- Job: stop a robot's shoulder that has overrun its range. It may be replaced after a crash. One sits on each flank of a fixed steel lug.
- Datum: the joint's axis, with z = 0 at the drive's mounting face.
- Lug: radial flanks 13° either side of its middle, from z = 20.5 to 32.5. Each flank has a part-round socket, Ø5 and parallel to the axis, centred at radius 51 mm and 2 mm behind the flank.
- Ledge under the piece at z = 20.5.
- Moving track in the arm: centreline radius 51 mm, 17 mm wide, round ends, roof at z = 38.5. At first contact its end is 20 mm of arc from the flank. The arm begins at z = 21, and its Ø92 bore round the drive opens the track inward up to z = 34.5.
- Drive's body, fixed, inside the piece: Ø86, up to z = 33.5.
- Crash: 105 J, to be absorbed within 7 mm of travel. The lug's pins hold 41 kN at this radius.
- 600 a year, indoors.

A spring would throw the arm back, so this piece crushes. Acetal yields at roughly 90 MPa. The pad is 15 mm wide and 12 mm high, but the arm presses only what lies outside its Ø92 bore and above z = 21, which is 12.5 x 11.5 mm. That gives 12.9 kN, and 105 J then takes 105 / 12.9 = 8.1 mm, 1.1 mm more than the 7 mm allowed. So acetal misses the need, and the piece is made of unfilled PEEK, which yields at roughly 120 MPa: 17.3 kN, and 105 / 17.3 = 6.1 mm. The force climbs as the pad swells, and the pins have room for that.

Swelling needs space. The pad leaves 1 mm to the track's outer wall, 0.5 mm to the drive's body and 6 mm under the track's roof. The nose is a 7.5 mm radius, so it enters the track's round end.

A 5.1 mm bead presses into the 5 mm socket. The socket's mouth is only 3 mm wide, so the bead cannot pull out sideways. It slides in along the axis, without a screw.

The outline is constant through the thickness, so it is cut from plate by water jet, and the same piece turned over fits the other flank. A laser's cut would taper too much at 12 mm for the bead's 0.1 mm press. So would a plain jet's, so the jet's head must tilt to take the taper out.

The jet would leave a radius of about 0.5 mm in two sharp corners where the bead meets the pad, and the edges of the lug's socket would ride on it. The piece would then not seat on the flank. So each corner has a relief slot 1 mm wide that runs along the bead and has its round end 0.9 mm inside the pad. Between the slots the bead keeps a neck 2.6 mm wide.

The slots take 3.7 mm from the pressed width at the flank. The 8.8 x 11.5 mm left there yields at 12.1 kN, so the slots close first. Over their 0.9 mm that absorbs (17.3 - 12.1) x 0.9 = 4.7 J less, which costs 4.7 / 17.3 = 0.3 mm. The crash then takes 6.4 mm in all, within the 7 mm.

The part in build123d (millimetres):

```python
"""J1 (shoulder) stop buffer, cut from unfilled PEEK. Its underside is drawn at z = 0, which is z = 20.5 from the brief's datum; the lug's middle points to +x."""

import math
from build123d import *

STOP = {  # middle, and half of lug and foot, in degrees; top and floor from the reducer's mounting face
    1: dict(ring=117, middle=0, lug=13, foot=33, top=32.5, radius=51, track=17, floor=38.5, width=15, length=20, bead=5),
    2: dict(ring=92, middle=180, lug=11, foot=23, top=30.5, radius=41, track=12, floor=31.5, width=9, length=14, bead=4)}
STOP_FOOT_Z = 20.5
BEAD_SUNK, BEAD_PRESS = 0.4, 0.1  # the centre of a buffer's bead lies 0.4 of the bead's diameter deep in the lug
RELIEF_W, RELIEF_L = 1, 2  # slots between bead and pad, where the water jet can't cut a sharp corner


def both_sides(radius, angle, x=0):
    return [(x + radius * math.cos(math.radians(angle)), side * radius * math.sin(math.radians(angle))) for side in (-1, 1)]


def buffer_nose(j):
    """The angle from the middle of a stop's lug to the centre of a buffer's round nose."""
    stop = STOP[j]
    return stop["lug"] + math.degrees((stop["length"] - stop["width"] / 2) / stop["radius"])


def stop_beads(j):
    """Where the buffers' beads lie in the flanks of a lug that points to +x."""
    stop = STOP[j]
    return both_sides(stop["radius"], stop["lug"] - math.degrees(BEAD_SUNK * stop["bead"] / stop["radius"]))


def sector(inner, outer, first, last):
    """The part of a ring between two radii and two angles."""
    with BuildSketch() as plan:
        with BuildLine():
            a, b = (CenterArc((0, 0), radius, first, last - first) for radius in (inner, outer))
            Line(a @ 0, b @ 0)
            Line(a @ 1, b @ 1)
        make_face()
    return plan.sketch


def buffer_plan(j):
    stop = STOP[j]
    with BuildSketch() as plan:
        add(sector(stop["radius"] - stop["width"] / 2, stop["radius"] + stop["width"] / 2, stop["lug"], buffer_nose(j)))
        with Locations(both_sides(stop["radius"], buffer_nose(j))[1]):
            Circle(stop["width"] / 2)
        with Locations(stop_beads(j)[1]):
            Circle((stop["bead"] + BEAD_PRESS) / 2)
        lip = math.degrees(math.acos(2 * BEAD_SUNK))  # from the middle of the socket's mouth to its edge, seen from the bead's centre
        for side in (-1, 1):
            with Locations(Pos(*stop_beads(j)[1]) * Rot(0, 0, stop["lug"] + side * lip) * Pos(-side * RELIEF_L / 2, (stop["bead"] + RELIEF_W) / 2)):
                SlotCenterToCenter(RELIEF_L, RELIEF_W, mode=Mode.SUBTRACT)
    return plan.sketch


j = 1

with BuildPart() as buffer:
    extrude(buffer_plan(j), amount=STOP[j]["top"] - STOP_FOOT_Z, dir=(0, 0, 1))

result = buffer.part
```
